This part closes the top of a 500 ml glass funnel while solvents and water are shaken in it, and is pulled out by hand before draining. It seals in a ground ISO 383 socket that is 24 mm in diameter at the rim, narrows 1:10 on diameter and is 29 mm deep; with the rim as datum, the glass is 29.6 mm across there, and a bead 33.5 mm across begins 2 mm below. Users push it home with up to 150 N, vapour reaches 0.2 bar, service runs from 5 to 60 °C, hands are often wet, and it must not roll off a bench; 20,000 a year are wanted at low cost.

Polypropylene bears brief contact with common solvents, gives slightly against ground glass and does not seize as a glass stopper can. The 1:10 cone has a half angle of 2.86°, below the friction angle, so it locks after a push; the vapour lifts it with only 9 N.

The cone reaches 23.5 mm below the rim and the head starts 4.5 mm above it. If moulded 0.2 mm small, it sinks 2 mm further and still touches neither the socket's foot nor the rim.

To avoid sink marks, the cone is cored from the top to a 2 mm wall and floor, and a round recess thins the head. The taper serves as draft, and one cavity forms the whole sealing face without a parting line.

The head is an octagon, 43.5 mm across flats, for grip and to stop rolling. Its 2 mm web may see 24 MPa under 150 N, so that push needs a test. If chilled after fitting, the cone loosens and must be pressed home again.

The part in CadQuery (millimetres):

```python
"""Stopper."""

import math
import cadquery as cq

TAPER = 1 / 10  # on diameter
DRAFT = 1
SLOPE = math.tan(math.radians(DRAFT))
SOCKET_D = 24
HEAD_AF, HEAD_H, HEAD_GAP, RECESS_D = 43.5, 6, 4.5, 39.5
CORNER_R, EDGE_R = 2, 0.6
HEAD_TOP = HEAD_GAP + HEAD_H
PLUG_L = 23.5
STOPPER_WALL = 2
WEDGED = 0.01  # tight on diameter after a push of 60 N; the taper sets it whatever the moulded size


def socket_r(z):
    """Radius of the 24/29 cone, with z = 0 at the rim."""
    return (SOCKET_D + z * TAPER) / 2


def plug_r(z):
    return socket_r(z) + WEDGED / 2


def turned(*points):
    """Solid of revolution about Z from (radius, z) points."""
    return cq.Workplane("XZ").polyline(points).close().revolve(360, (0, 0), (0, 1))


roof_z, floor_z = HEAD_TOP - STOPPER_WALL, STOPPER_WALL - PLUG_L

# Eight-sided head
across_corners = 1 / math.cos(math.pi / 8)  # per unit across flats
head = (
    cq.Workplane("XY", origin=(0, 0, HEAD_GAP))
    .polygon(8, (HEAD_AF - 2 * HEAD_H * SLOPE) * across_corners)
    .workplane(offset=HEAD_H)
    .polygon(8, HEAD_AF * across_corners)
    .loft(ruled=True)
    .edges("not(<Z or >Z)")
    .fillet(CORNER_R)
    .faces("<Z or >Z")
    .edges()
    .fillet(EDGE_R)
)

# Plug: ISO 383 24/29 cone; moulded 0.2 small, it seats 2 deeper and the head still clears the rim
nose = (plug_r(-PLUG_L), -PLUG_L)
plug = (
    turned((0, -PLUG_L), nose, (plug_r(roof_z), roof_z), (0, roof_z))
    .faces("<Z")
    .edges()
    .fillet(STOPPER_WALL)
)

# Round recess beneath the head
recess = (
    turned((0, 0), (RECESS_D / 2, 0), (RECESS_D / 2 - roof_z * SLOPE, roof_z), (0, roof_z))
    .faces(">Z")
    .edges()
    .fillet(STOPPER_WALL / 2)
)

# The plug stands in the recess, with a fillet at its root
root = plug_r(roof_z) + 0.1
stopper = (
    head.cut(recess)
    .union(plug)
    .edges(
        cq.selectors.BoxSelector(
            (-root, -root, roof_z - 0.1), (root, root, roof_z + 0.1), boundingbox=True
        )
    )
    .fillet(STOPPER_WALL / 2)
)

# Cored from the top and shut at the foot
floor, mouth = [(plug_r(z) - STOPPER_WALL, z) for z in (floor_z, HEAD_TOP)]
well = (
    turned((0, floor_z), floor, mouth, (0, HEAD_TOP))
    .faces("<Z")
    .edges()
    .fillet(STOPPER_WALL / 2)
)

result = (
    stopper.cut(well)
    .faces(">Z")
    .wires(cq.selectors.LengthNthSelector(0))
    .edges()
    .fillet(STOPPER_WALL)
)
```
